- Role: swings between a pallet truck's frame and its fork carriage, and pushes a rod that works the rollers at the fork tip.
- Datum: carriage pivot, forks lowered.
- Frame pivot: 137.5 ahead, 60 above. Rod pivot: 26.4 ahead, 32.6 below.
- Pins: 25 at carriage and frame, 22 at the rod. All three sit between cheeks 45 apart.
- A cross tube of 55 diameter joins it to its partner, centred midway between the carriage and frame pivots.
- Swing: 47 degrees.
- Loads: 31 kN from the rod, 35 kN at the carriage pivot, and up to 10 kN at the frame pivot.
- A grease gun reaches the carriage pivot from behind, 50 degrees above level, and the rod pivot from the front, 50 degrees below.
- Floor dust and water drops.
- 400 a year.

The three pivots form a flat triangle, so the link is one plate of S355. At 40 mm thick, with 1.5 mm bush flanges on both sides, it fills the 45 gap but for 1 mm each side. That thickness also gives the bushes length: two of 20 in the rod's bore bear 31,000 / (22 x 37.4) = 38 MPa, which is why this bore and the carriage's are greased.

The outline is drawn tight round the pivots. At the carriage, 10 mm of wall each side of the bore sees 35,000 / (2 x 10 x 40) = 44 MPa. A boss of 36 radius surrounds the cross tube's 55.2 hole. Plasma cuts this thick profile, and edges chamfered by 2 help it into the gap.

Bush seats of 28 and 25 are bored only after both links are welded to the tube, so that they line up. Flat seats with M6 threads for grease nipples face the way the gun comes.

The part in build123d (millimetres):

```python
"""Lower link."""

import math
from functools import cache
from build123d import *

FIT_UP = 0.2  # the cross tube's hole is so much wider than the tube, which is welded in
LIFT = 120
LINK_L = 150
LINK_T = 40
LINK_LEAD_IN = 2
LINK_SLOPE = math.asin(LIFT / 2 / LINK_L)
LINK_B = (412, 95)  # y and z of the lower link's pivot on the carriage
LINK_A = (LINK_B[0] - LINK_L * math.cos(LINK_SLOPE), LINK_B[1] + LIFT / 2)  # on the drive frame
LINK_R, CRANK_R, LINK_BOSS_R = 24, 22, 36  # a link's outline round its pivots, its crank pin and the torsion tube
TORSION_D = 55
TORSION_AT = ((LINK_A[0] + LINK_B[0]) / 2, (LINK_A[1] + LINK_B[1]) / 2)
CRANK = 42
CRANK_PHASE = 39
LINK_C = (LINK_B[0] - CRANK * math.sin(math.radians(CRANK_PHASE)), LINK_B[1] - CRANK * math.cos(math.radians(CRANK_PHASE)))
BUSH_D = 28
ROD_BUSH_D = 25
NIPPLE_THREAD = 7.5
NIPPLE_SEAT = 10
NIPPLE_SINK = 1
GREASE_WAY = 14
PIVOT_NIPPLE = 50
CRANK_NIPPLE = 230
LEAD_IN = 0.5
PITCH = {3: 0.5, 4: 0.7, 5: 0.8, 6: 1, 8: 1.25, 10: 1.5, 12: 1.75}
X = (1, 0, 0)
Y = (0, 1, 0)
STAND = (Align.CENTER, Align.CENTER, Align.MIN)
CUT = Mode.SUBTRACT
FLIP = Rot(0, 180, 0)


def sin(degrees):
    return math.sin(math.radians(degrees))


def cos(degrees):
    return math.cos(math.radians(degrees))


def polar(r, degrees):
    return r * cos(degrees), r * sin(degrees)


def wrapped(*circles):
    """Outline drawn tight round circles (x, y, r), which are given anticlockwise."""
    normals = [math.degrees(math.atan2(b[1] - a[1], b[0] - a[0]) - math.acos((a[2] - b[2]) / math.dist(a[:2], b[:2]))) for a, b in zip(circles, [*circles[1:], circles[0]])]
    on = lambda c, angle: Vector(c[:2]) + Vector(polar(c[2], angle))
    edges = []
    for k, c in enumerate(circles):
        start, end = normals[k - 1], normals[k]
        edges.append(Edge.make_three_point_arc(on(c, start), on(c, start + (end - start) % 360 / 2), on(c, end)))
        edges.append(Edge.make_line(on(c, end), on(circles[(k + 1) % len(circles)], end)))
    return Face(Wire(edges))


def facing(at, way, across=None):
    """A place whose z points along way."""
    return Location(Plane(at, across or (Y if abs(Vector(way).normalized().X) > 0.9 else Vector(X) - Vector(way).normalized() * Vector(way).normalized().X), way))


def peg(d, length, places, mode=Mode.ADD):
    with Locations(*places):
        Cylinder(d / 2, length, align=STAND, mode=mode)


def pierce(d, places, reach=8):
    """Holes through a wall at each place."""
    with Locations(*places):
        Cylinder(d / 2, 2 * reach, mode=CUT)


def lead_in(part, *diameters, size=LEAD_IN):
    chamfer([e for e in part.edges().filter_by(GeomType.CIRCLE) if any(abs(2 * e.radius - d) < 0.001 for d in diameters) and e.is_closed], size)


def from_b(point):
    return point[0] - LINK_B[0], point[1] - LINK_B[1]


LOWER_LINK, LOWER_BORES = [(*from_b(LINK_A), LINK_R), (*from_b(LINK_C), CRANK_R), (0, 0, LINK_R), (*from_b(TORSION_AT), LINK_BOSS_R)], (BUSH_D, ROD_BUSH_D, BUSH_D, TORSION_D + FIT_UP)


def nipple_seat(centre, r, angle):
    """So far from a pivot at y and z."""
    return Pos(0, *centre) * Rot(angle, 0, 0) * facing((0, r, 0), Y)


LINK_NIPPLES = [nipple_seat((0, 0), LINK_R - NIPPLE_SINK, PIVOT_NIPPLE), nipple_seat(from_b(LINK_C), CRANK_R - NIPPLE_SINK, CRANK_NIPPLE)]


def grease_ways(seats):
    """A flat seat and an M6 thread for each nipple, drilled on into the bore."""
    peg(NIPPLE_SEAT, 2 * NIPPLE_SINK, seats, CUT)
    peg(6, NIPPLE_THREAD, [at * FLIP for at in seats], CUT)
    peg(6 - PITCH[6], GREASE_WAY, [at * FLIP for at in seats], CUT)


def link_plate(rounds, bores, nipples=()):
    """Its chamfered edges find the gap between the cheeks."""
    with BuildPart() as plate:
        extrude(Plane.YZ * wrapped(*rounds), LINK_T / 2, both=True)
        chamfer([e for face in plate.faces().filter_by(Axis.X) for e in face.edges()], LINK_LEAD_IN)
        for (y, z, _), d in zip(rounds, bores):
            pierce(d, [facing((0, y, z), X)], LINK_T)
        lead_in(plate, *bores, size=1)
        if nipples:
            grease_ways(nipples)
    return plate.part


@cache
def make_lower_link():
    return link_plate(LOWER_LINK, LOWER_BORES, LINK_NIPPLES)


result = make_lower_link()
```
